A delivery robot's 12 kg battery, 290 mm across the robot, 130 mm fore and aft and 235 mm high with 2 mm chamfers, must stay put fore and aft in an emergency stop or a bump of 10 m/s², yet lift straight up for service. This part lies under it on the steel chassis floor; from the battery's centre, M5 nuts sit in the floor 163 mm to either side, a chassis wall stands 68.6 mm ahead and a sheet guard 71.8 mm behind. A separate strap, 40 mm wide, holds the battery down and sideways and uses the same two screws. Make 200 a year.

Only 3.6 mm lies between battery and front wall, which must hold both a lip and some play. Steel sheet of 1.9 mm leaves 0.75 mm of play a side and 0.9 mm to the wall.

The tray is a cross, laser-cut from S235, folded and zinc plated. One arm, 120 mm wide, turns up into two lips 20 mm high that hold the battery fore and aft. The other, 350 x 40 mm, runs out under the strap's feet, so the same two M5 screws clamp both.

At 10 m/s² the battery pushes with 120 N. Even at a lip's top edge that gives 120 x 20/72 = 33 MPa at the bend, far below the steel's 235. The inner bend radius is 2 mm, which the battery's chamfers clear, so it sits flat.

CAD program (CadQuery, mm):

```python
"""Battery tray."""

import cadquery as cq

BATTERY_SIZE = (290, 130, 235)
STRAP_W = 40
STRAP_T = 1.9
STRAP_SCREW_X = 163
BATTERY_PLAY = 0.75
BATTERY_LIP_L = 120
CLEAR = {3: 3.4, 4: 4.5, 5: 5.5, 6: 6.6, 8: 9, 12: 12.5}


def trough(width, height, r):
    """A block on z = 0 with its two lower long edges rounded."""
    return (
        cq.Workplane("XY")
        .box(BATTERY_LIP_L, width, height, centered=(True, True, False))
        .edges("|X and <Z")
        .fillet(r)
    )


half = BATTERY_SIZE[1] / 2 + BATTERY_PLAY + STRAP_T
inside = trough(2 * (half - STRAP_T), 20 - STRAP_T, 2).translate((0, 0, STRAP_T))
lips = trough(2 * half, 20, 2 + STRAP_T).cut(inside)

strap = (
    cq.Workplane("XY")
    .box(2 * STRAP_SCREW_X + 24, STRAP_W, STRAP_T, centered=(True, True, False))
    .edges("|Z")
    .fillet(4)
    .faces(">Z")
    .workplane(origin=(0, 0, STRAP_T))
    .pushPoints([(-STRAP_SCREW_X, 0), (STRAP_SCREW_X, 0)])
    .hole(CLEAR[5])
)

result = lips.union(strap)
```
